Please design a small servo's upper cover, 100,000 a year. It closes the gear room, carries the output and mounts the servo. Heights z are from the base, y from the middle.

- Case below: z = 15.4, 22.8 × 11.8 mm; end tongues 4.6 wide, 0.7 high, out to y = ±11.21.
- Airframe: rim at z = 15.4, 2 mm screws at y = ±13.9.
- Case screws: 1.2 mm self-tapping, x = ±4.5, y = ±10, tips at z = 18.7.
- Gear pin: 1 mm, y = -0.2, top at z = 25.7. Its gear is 9.1 across to z = 19.65, then 3.7 across to 23.9.
- Output: y = 5.5; a gear 9.5 across from z = 15.7, then a wheel 9.2 across, z = 20 to 23.8; shoulder to 23.9; then a 4.8 mm journal to 26.3. Side load 54 N at most.
- Stop lug on that wheel: radius 3.2 to 4.7, 34° wide, top z = 25.05. Stop it after 180°, centred on +y, at 0.157 N m.
- Arm hub: 7.3 across, from z = 26.4.
- Label: 10 × 6.6 × 0.1 mm, at y = -7.3.

The cover has to be a housing and a plain bearing at once, so it is moulded in unfilled nylon with 0.8 mm walls. One mould core forms the bushing, the pin's socket and the tongue seats; their centres then can't shift against each other.

The top face lies at z = 22, and only a tower, 11.5 mm across over the output and blended into a 6 mm boss over the pin, rises to 26. Its bushing has a 4.86 mm bore, 2.25 mm long, of which 0.15 mm is lead-in: 54 / (4.8 × 2.1) = 5.4 MPa. The pin's socket is 1.02 mm in bore and ends 0.3 mm above the pin, so the cover always seats. A small crown roofs it, since the socket reaches the tower's top face.

Two 16° ribs between bushing and tower wall catch the lug over 1.5 × 1.1 mm: 157 / 3.95 / 1.65 = 24 MPa.

The tabs are 1.9 mm thick with blended roots and 2.1 mm holes, each open to the end through a 1.1 mm slot. Screw pilots are 1 mm. The label lies in a 0.1 mm seat.

The part in CadQuery (millimetres):

```python
"""Top cover."""

from math import acos, cos, degrees, radians, sin, tan
import cadquery as cq

CASE_W, CASE_L, CASE_R = 12, 23, 0.8  # at the lower seam, where it is widest
LOWER_SEAM, UPPER_SEAM, CASE_TOP, TOWER_TOP = 5.2, 15.4, 22, 26
DRAFT = 0.5
EDGE_R = 0.35
WALL, ROOT_R = 0.8, 0.25  # and the radius of inside corners
DECK_TOP = 14.4
TONGUE_W, TONGUE_T, TONGUE_H = 4.6, 0.6, 0.7  # one on each end wall locates the top cover
SLIP, LEAD_IN = 0.05, 0.15  # play a side at spigots and pockets, and their chamfer
CLOSE_FIT = 0.02  # on the diameter of the gear pin's socket, and a side at the tongues' seats
TAB_SPAN, TAB_T, TAB_HOLES, TAB_HOLE_D, TAB_SLOT = 32.6, 1.9, 27.8, 2.1, 1.1  # for 2 mm mounting screws
TOWER_D, BOSS_D, BOSS_BLEND, TOWER_EDGE_R, TOWER_ROOT_R = 11.5, 6, 0.4, 0.5, 0.3
PIP_D, PIP_H, COLLAR_D, COLLAR_H = 2.2, 0.7, 6.4, 0.2  # crown over the gear pin's socket, and collar under the arm's hub
LABEL_W, LABEL_L, LABEL_R, LABEL_T, LABEL_Y = 10, 6.6, 0.5, 0.1, -7.3
OUTPUT_Y, PIN_Y = 5.5, -0.2
SCREW_X, SCREW_Y, TOP_POST_R = 4.5, 10, 1.3
SCREW_PILOT = 1
PILOT_TOP = 20.4
STAGE_4_WHEEL = 21  # teeth
JOURNAL_RUN = 0.06
END_PLAY, WHEEL_GAP = 0.05, 0.35  # at each thrust face, and between wheels that overlap
FACE_1, FACE_2, FACE_3, FACE_4 = 0.7, 1.2, 2.4, 3.8
GEAR_1_Z = DECK_TOP + 0.25
GEAR_2_Z = GEAR_1_Z + FACE_1 + WHEEL_GAP
GEAR_3_Z = GEAR_2_Z + FACE_2 + WHEEL_GAP
OUTPUT_Z = GEAR_3_Z + FACE_3 + WHEEL_GAP
SHOULDER_D, SHOULDER_H = 5.8, 0.1  # the output gear's thrust face
THRUST_Z = OUTPUT_Z + FACE_4 + SHOULDER_H + END_PLAY  # underside of the top cover's bushing and pin socket
PIN_D = 1
PIN_BOSS_D = 2.6
SOCKET_TOP = 26
BUSH_D = 6.1
LUG_TEETH = 2
STOP_ANGLE = 16
TRAVEL = 180
LUG_ANGLE = LUG_TEETH * 360 / STAGE_4_WHEEL
SPLINE_D = 4.8
RIB_T = 0.7
SCREWS = [(sx * SCREW_X, sy * SCREW_Y) for sy in (1, -1) for sx in (1, -1)]


def lean(height):
    """How far a drafted wall moves in over this height."""
    return abs(height) * tan(radians(DRAFT))


def polar(r, angle):
    return r * cos(radians(angle)), r * sin(radians(angle))


def drafted(lower, upper):
    """The solid between two outlines, of which the upper is smaller by the draft."""
    return cq.Workplane(obj=cq.Solid.makeLoft([lower, upper], True))


def arc(x, y, r, start, end):
    """Start, middle and end of an arc about (x, y)."""
    return [(x + dx, y + dy) for dx, dy in (polar(r, a) for a in (start, (start + end) / 2, end))]


def four_quarters(z, quarter):
    """A closed outline at height z, the same in each quarter: arcs of three points each, joined by lines."""
    outline = cq.Workplane("XY", origin=(0, 0, z)).moveTo(quarter[0][0], -quarter[0][1])
    for sx, sy in ((1, 1), (-1, 1), (-1, -1), (1, -1)):
        points = [(sx * x, sy * y) for x, y in quarter[:: sx * sy]]
        for start, middle, end in zip(points[::3], points[1::3], points[2::3]):
            outline = outline.lineTo(*start).threePointArc(middle, end)
    return outline.close().val()


def case_outline(z, inset=0, length=CASE_L):
    """The case seen from above at height z, or a line inside it by inset."""
    less = inset + lean(z - LOWER_SEAM)
    r = CASE_R - less
    return four_quarters(z, arc(CASE_W / 2 - less - r, length / 2 - less - r, r, 0, 90))


def room_outline(z):
    """The inside of the case at height z, with a screw post in each corner."""
    less = WALL + lean(z - LOWER_SEAM)
    half_w, half_l = CASE_W / 2 - less, CASE_L / 2 - less
    post = TOP_POST_R + lean(z - UPPER_SEAM)
    r = 2 * ROOT_R - lean(z - UPPER_SEAM)
    return four_quarters(
        z,
        arc(half_w - r, SCREW_Y - post - r, r, 0, 90)
        + arc(SCREW_X, SCREW_Y, post, 270, 180)
        + arc(SCREW_X - post - r, half_l - r, r, 0, 90),
    )


def tower_outline(z, inset=0):
    """The output tower, blended into the boss over the gear pin."""
    tower, boss, blend, apart = TOWER_D / 2 - inset, BOSS_D / 2 - inset, BOSS_BLEND + inset, OUTPUT_Y - PIN_Y
    bearing = degrees(acos(((boss + blend) ** 2 + apart**2 - (tower + blend) ** 2) / (2 * apart * (boss + blend))))
    centre = cq.Vector(0, PIN_Y) + cq.Vector(*polar(boss + blend, 90 - bearing))
    a = cq.Vector(0, PIN_Y) + cq.Vector(*polar(boss, 90 - bearing))
    b = centre + (cq.Vector(0, OUTPUT_Y) - centre).normalized() * blend
    middle = centre + ((a + b) * 0.5 - centre).normalized() * blend
    return (
        cq.Workplane("XY", origin=(0, 0, z))
        .moveTo(-a.x, a.y)
        .threePointArc((0, PIN_Y - boss), (a.x, a.y))
        .threePointArc((middle.x, middle.y), (b.x, b.y))
        .threePointArc((0, OUTPUT_Y + tower), (-b.x, b.y))
        .threePointArc((-middle.x, middle.y), (-a.x, a.y))
        .close()
        .val()
    )


def sector(z, inner, outer, middle, angle, height):
    """A part of a ring about the output axis, raised from z by height."""
    start, end = middle - angle / 2, middle + angle / 2
    return (
        cq.Workplane("XY", origin=(0, OUTPUT_Y, z))
        .moveTo(*polar(inner, start))
        .lineTo(*polar(outer, start))
        .threePointArc(polar(outer, middle), polar(outer, end))
        .lineTo(*polar(inner, end))
        .threePointArc(polar(inner, middle), polar(inner, start))
        .close()
        .extrude(height)
    )


def bore(d, depth):
    """A bore that opens downward at z = 0, with its lead-in."""
    return (
        cq.Workplane("XZ")
        .polyline([(0, 0), (d / 2 + LEAD_IN, 0), (d / 2, LEAD_IN), (d / 2, depth), (0, depth)])
        .close()
        .revolve(360, (0, 0), (0, 1))
    )


ceiling, tower_ceiling = CASE_TOP - WALL, TOWER_TOP - WALL
root_z = UPPER_SEAM + TAB_T

tabs = (
    drafted(case_outline(UPPER_SEAM, length=TAB_SPAN), case_outline(root_z, length=TAB_SPAN))
    .faces(">Z")
    .edges()
    .fillet(EDGE_R)
)
tabs = (
    tabs.faces(">Z")
    .workplane(origin=(0, 0, root_z))
    .pushPoints([(0, TAB_HOLES / 2), (0, -TAB_HOLES / 2)])
    .cskHole(TAB_HOLE_D, TAB_HOLE_D + 2 * LEAD_IN, 90)
)
tabs = tabs.cut(
    cq.Workplane("XY", origin=(0, 0, UPPER_SEAM))
    .pushPoints([(0, TAB_SPAN / 2), (0, -TAB_SPAN / 2)])
    .rect(TAB_SLOT, TAB_SPAN - TAB_HOLES)
    .extrude(TAB_T)
)

# It is blended into the top face, as far as that is flat
tower = (
    cq.Workplane("XY", origin=(0, 0, ceiling))
    .rect(2 * CASE_W, 2 * CASE_L)
    .extrude(WALL)
    .union(drafted(tower_outline(CASE_TOP), tower_outline(TOWER_TOP, lean(TOWER_TOP - CASE_TOP))))
)
tower = tower.edges(
    cq.selectors.BoxSelector(
        (-CASE_W / 2, -CASE_L / 2, CASE_TOP - 0.01), (CASE_W / 2, CASE_L / 2, CASE_TOP + 0.01)
    )
).fillet(TOWER_ROOT_R)
tower = tower.faces(">Z").edges().fillet(TOWER_EDGE_R)
tower = tower.intersect(drafted(case_outline(ceiling, SLIP / 2), case_outline(TOWER_TOP, SLIP / 2)))
tower = tower.union(
    cq.Workplane(obj=cq.Solid.makeCone(PIP_D / 2, PIP_D / 2 - LEAD_IN, PIP_H, cq.Vector(0, PIN_Y, TOWER_TOP)))
)
tower = tower.faces(">Z").edges().fillet(EDGE_R)
tower = tower.union(
    cq.Workplane(
        obj=cq.Solid.makeCone(COLLAR_D / 2, COLLAR_D / 2 - LEAD_IN, COLLAR_H, cq.Vector(0, OUTPUT_Y, TOWER_TOP))
    )
)

# Gear room. The tower's room starts below the rounded ceiling, so that no lip is left under it
tower_floor = ceiling - 2 * ROOT_R
gear_room = drafted(room_outline(UPPER_SEAM), room_outline(ceiling)).faces(">Z").edges().fillet(ROOT_R)
tower_room = (
    drafted(
        tower_outline(tower_floor, WALL),
        tower_outline(tower_ceiling, WALL + lean(tower_ceiling - tower_floor)),
    )
    .faces(">Z")
    .edges()
    .fillet(ROOT_R)
)
gear_room = gear_room.union(tower_room)

cover = drafted(case_outline(UPPER_SEAM), case_outline(CASE_TOP)).faces(">Z").edges().fillet(EDGE_R)
cover = cover.union(tabs)

# Blends at the roots of the tabs
root_y = CASE_L / 2 - lean(root_z - LOWER_SEAM)
blends = (
    cq.Sketch()
    .rect(2 * (root_y + ROOT_R), 2 * ROOT_R)
    .push([(root_y + ROOT_R, ROOT_R), (-root_y - ROOT_R, ROOT_R)])
    .circle(ROOT_R + lean(2 * ROOT_R), mode="s")
)
cover = cover.union(
    cq.Workplane("YZ", origin=(0, 0, root_z)).placeSketch(blends).extrude(CASE_W / 2 - CASE_R, both=True)
)
cover = cover.union(tower).cut(gear_room)

# Seats of the tongues, which are flush with the inner faces of the end walls
tongue_end = CASE_L / 2 - lean(UPPER_SEAM - LOWER_SEAM) - WALL + TONGUE_T
cover = cover.cut(
    cq.Workplane("XY", origin=(0, 0, UPPER_SEAM))
    .rect(TONGUE_W + 2 * CLOSE_FIT, 2 * (tongue_end + CLOSE_FIT))
    .extrude(TONGUE_H + 2 * CLOSE_FIT)
    .faces(">Z")
    .edges()
    .chamfer(LEAD_IN)
)

# Shallow seat of the label
cover = cover.cut(
    cq.Workplane("XY", origin=(0, LABEL_Y, CASE_TOP))
    .rect(LABEL_W + 4 * SLIP, LABEL_L + 4 * SLIP)
    .extrude(-LABEL_T)
    .edges("|Z")
    .fillet(LABEL_R + 2 * SLIP)
)

# Two ribs from the bushing to the tower's wall stop the output gear's lug
for side in (1, -1):
    middle = 90 + side * (TRAVEL + LUG_ANGLE + STOP_ANGLE) / 2
    cover = cover.union(
        sector(THRUST_Z, SHOULDER_D / 2, (TOWER_D - WALL) / 2, middle, STOP_ANGLE, tower_ceiling - THRUST_Z)
    )

# Output bushing and the gear pin's socket, tied by a web
web_y = (OUTPUT_Y - BUSH_D / 2 + PIN_Y + PIN_BOSS_D / 2) / 2
cover = cover.union(
    cq.Workplane("XY", origin=(0, web_y, THRUST_Z)).rect(RIB_T, PIN_BOSS_D).extrude(tower_ceiling - THRUST_Z)
)
for y, outside, inside, top in (
    (OUTPUT_Y, BUSH_D, SPLINE_D + JOURNAL_RUN, TOWER_TOP + COLLAR_H),
    (PIN_Y, PIN_BOSS_D, PIN_D + CLOSE_FIT, SOCKET_TOP),
):
    cover = cover.union(
        cq.Workplane("XY", origin=(0, y, THRUST_Z)).circle(outside / 2).extrude(tower_ceiling - THRUST_Z)
    )
    cover = cover.cut(bore(inside, top - THRUST_Z).translate((0, y, THRUST_Z)))

# Pilot holes of the case screws
for x, y in SCREWS:
    cover = cover.cut(bore(SCREW_PILOT, PILOT_TOP - UPPER_SEAM).translate((x, y, UPPER_SEAM)))

result = cover
```
